This rod carries the force of a hydraulic cylinder that swings a joint of an underwater arm. Measure from the piston's front face. The piston reaches 25 mm back from there, is threaded M16×1.5, and has a 16.2 mm counterbore 3 mm deep at that face, its mouth chamfered to 16.8 mm, for an O-ring of 13.5 × 1.5 mm. At 194 mm forward the rod meets a bought rod end with an M20×1.5 stud 49.5 mm long. Between them it slides through a gland with a U-cup, wiper and guide band for a 28 mm rod. It pushes with up to 51 kN and pulls with 38 kN, in oil on one side and sea water on the other. We make 36 a year.

The surface must seal oil and survive sea water without plating that could chip, so I choose 17-4PH bar in condition H1150, turned and polished to 27.95 mm.

The piston end is an M16×1.5 stud. Behind its thread is a relief 3 mm wide and 13.8 mm across. The O-ring rolls into it and is squeezed by a fifth in the piston's counterbore. This is also the weakest section in tension: 38 kN on 150 mm² is about 255 MPa, against a yield of 725 MPa. Push goes through the shoulder instead, at about 146 MPa.

A short cone behind the shoulder leads the rod into its seals without cutting them. The other end is tapped M20×1.5, 52.5 mm deep, so the rod end's stud does not bottom. The ring of metal round that thread carries 51 kN at about 170 MPa.

The model, in FreeCAD:

```python
"""Large rod. z = 0 is the piston's back face and z points toward the rod end, so the brief's datum, the piston's front face, lies at z = 25."""

import FreeCAD as App
import Part
from FreeCAD import Vector

FINE = 1.5
RUN = 0.05
ROD = 28
PISTON = 25
LENGTH = 219
ROD_LEAD = (0.5, 2)
EYE_THREAD = (20, 49.5)
PISTON_THREAD = 16
Z = Vector(0, 0, 1)


def tapped(at, d, depth, pitch):
    """A blind tapped hole going down from at, with the deeper drill that goes before the tap."""
    thread = Part.makeCylinder(d / 2, depth, at, -Z)
    pilot = Part.makeCylinder((d - pitch) / 2, depth + 2 * pitch, at, -Z)
    return thread.fuse(pilot)


def turned(profile):
    """Revolves corners (r, z) about z."""
    points = [Vector(x, 0, z) for x, z in profile]
    face = Part.Face(Part.makePolygon(points + points[:1]))
    return face.revolve(Vector(0, 0, 0), Z, 360)


def rod_root(r, shoulder):
    return [(r - ROD_LEAD[0], shoulder), (r, shoulder + ROD_LEAD[1])]


def threaded_end(d, tip, shoulder):
    """From the axis at the tip, along a thread and its relief, to the shoulder."""
    s = 1 if shoulder > tip else -1
    return [(0, tip), (d / 2 - 1, tip), (d / 2, tip + s), (d / 2, shoulder - 3 * s), (d / 2 - 1.1, shoulder - 3 * s), (d / 2 - 1.1, shoulder)]


r = (ROD - RUN) / 2
rod = turned([*threaded_end(PISTON_THREAD, 1, PISTON), *rod_root(r, PISTON), (r, LENGTH - 1), (r - 1, LENGTH), (0, LENGTH)])
rod = rod.cut(tapped(Vector(0, 0, LENGTH), EYE_THREAD[0], EYE_THREAD[1] + 3, FINE))

result = rod.removeSplitter()
Part.show(result)
```
